Users set a fogger's output with this part, often in wet gloves. It goes on a potentiometer with a 6 mm D shaft, 4.5 mm thick over the flat, that turns 270°.

The shaft's end stands 12 mm off the wall, and its flat covers the last 7 mm. A scale plate 2 mm thick lies on the wall and must not be rubbed. A nut round the shaft reaches 2.5 mm off the wall, and the potentiometer's threaded bush, 7 mm across, reaches 4 mm. The scale's marks begin at 26 mm radius and must stay visible, and the user has to see which mark is set.

Finger torque only. It must not work loose or pull off, and it has to survive daily wiping with disinfectant. Make it no deeper than 20 mm. We need 1,000 a year, and it is the one part that everybody touches, so it should feel solid.

A moulded knob would be cheaper by the piece, but 1,000 a year hardly pays for its mould, and metal feels solid. It is turned from 6061 bar, polished and anodised against the disinfectant.

At 42 mm across it fills the hand and ends 5 mm inside the scale. It is 15 mm deep, with a 2 mm rounded edge and a face raised by 1 mm. A dimple of 3 mm, 12 mm from the centre, marks the setting.

It sits 4.5 mm off the wall, which clears the scale plate by 2.5 mm and the bush by 0.5 mm, so 7.5 mm of shaft enter it. The bore is 6.1 mm wide and 8.5 mm deep, so the shaft doesn't bottom.

An M4 set screw, 4 mm above the rear face, bears on the flat. It lies 9.5 mm below the rim in a clearance hole, so no thread catches a glove.

CAD program (build123d, mm):

```python
"""Knob. Its rear face lies at z = 0, 4.5 mm off the wall, and z points away from the wall."""

from build123d import *

UP = (Align.CENTER, Align.CENTER, Align.MIN)
CLEAR = {2.5: 2.9, 3: 3.4, 3.5: 3.9, 4: 4.5, 5: 5.5, 6: 6.6}  # clearance holes
KNOB_D = 42
KNOB_H = 15
SHAFT_D = 6
SHAFT_FLAT = 4.5
KNOB_R = 2
POINTER_AT = (0, -12)
POINTER_D = 3
POINTER_DEPTH = 0.5
KNOB_FACE, KNOB_STEP = 33, 1
KNOB_BORE, KNOB_SEAT, GRUB_Z, GRUB_LENGTH = 6.1, 8.5, 4, 10
GRUB_Y = SHAFT_D / 2 - SHAFT_FLAT - GRUB_LENGTH


def across(y):
    """The plane at y; its normal points toward -y."""
    return Plane.XZ.offset(-y)


def circles(plane, *groups):
    """Holes to be cut from a plane: each group is a diameter and its places."""
    with BuildSketch(plane) as sketch:
        for diameter, places in groups:
            with Locations(list(places)):
                Circle(diameter / 2)
    return sketch.sketch


with BuildPart() as knob:
    Cylinder(KNOB_D / 2, KNOB_H - KNOB_STEP, align=UP)
    fillet(knob.edges().sort_by(Axis.Z)[-1], KNOB_R)
    Cylinder(KNOB_FACE / 2, KNOB_H, align=UP)
    chamfer(knob.edges().sort_by(Axis.Z)[0], 0.5)
    Cylinder(KNOB_BORE / 2, KNOB_SEAT, align=UP, mode=Mode.SUBTRACT)
    extrude(circles(across(GRUB_Y), (4, [(0, GRUB_Z)])), GRUB_Y, mode=Mode.SUBTRACT)
    extrude(circles(across(GRUB_Y), (CLEAR[4], [(0, GRUB_Z)])), KNOB_D, mode=Mode.SUBTRACT)
    extrude(circles(Plane.XY.offset(KNOB_H), (POINTER_D, [POINTER_AT])), -POINTER_DEPTH, mode=Mode.SUBTRACT)

result = knob.part
```
